Job: put the gripper's top plate on the axis of the robot's wrist, and do so again each time the gripper comes off.

The wrist flange follows ISO 9409-1-80. Its lower face has a recess of 50 mm diameter, 3 mm deep. The top plate is 12 mm aluminium with a 44 mm bore right through. The two faces must meet fully. Six M8 screws on an 80 mm circle clamp them and carry the load, and a separate pin sets the angle, so your part only locates.

A 9 mm cable comes down the middle through a 27 mm bore in the flange and must not touch an edge. Keep the centre error to 0.05 mm. It works indoors, in dust and vibration. Quantity: 100 a year.

Two bores of different size must share one axis, and a stepped ring turned in one clamping gives exactly that. It is made from 6061-T6 bar and anodised.

The upper step is 49.98 mm for the 50 mm recess, and the lower one 43.98 mm for the plate's bore. Each has 0.02 mm of play on the diameter at nominal size, which makes a centre error of 0.02 mm, and tolerances add to it. Both bores must be H7, up to 0.025 mm over size, and both steps +0.01/0 mm after anodising. The play is then 0.01 to 0.045 mm at each step and the worst centre error 0.045 mm, which leaves 0.005 mm for any offset between the two steps. The wider step rests on the plate, so the ring can't drop through.

It stands 2.8 mm high in a recess 3 mm deep. The last 0.2 mm stays free, and the clamped faces meet each other, not the ring. The lower step goes 6 mm into the plate, half its thickness.

The bore is 32 mm, set back behind the flange's 27 mm, and has 1 mm chamfers where the cable passes. Leads of 0.5 mm help both steps in.

The model, in FreeCAD:

```python
"""Centring ring, drawn in place: the wrist's axis is z, z = 0 is the floor under the robot, and the top plate's upper face is at 1286."""

import FreeCAD as App
import Part
from FreeCAD import Vector

LEAD_IN = 0.5
TOP_PLATE_Z = (1274, 1286)
TOP_BORE = 44
WRIST_RECESS = 50


def turned(corners):
    """Revolves a half section of (diameter, z) about z; a corner's third number is its chamfer."""
    section = [Vector(corner[0] / 2, 0, corner[1]) for corner in corners]
    points = []
    for i, corner in enumerate(corners):
        point = section[i]
        if len(corner) == 3:
            size = corner[2]
            before = section[i - 1] - point
            after = section[(i + 1) % len(section)] - point
            points.append(point + before * (size / before.Length))
            points.append(point + after * (size / after.Length))
        else:
            points.append(point)
    profile = Part.Face(Part.makePolygon(points + [points[0]]))
    return profile.revolve(Vector(0, 0, 0), Vector(0, 0, 1), 360)


face = TOP_PLATE_Z[1]
result = turned([
    (32, face - 6, 1),
    (TOP_BORE - 0.02, face - 6, LEAD_IN),
    (TOP_BORE - 0.02, face),
    (WRIST_RECESS - 0.02, face),
    (WRIST_RECESS - 0.02, face + 2.8, LEAD_IN),
    (32, face + 2.8, 1),
])
Part.show(result)
```
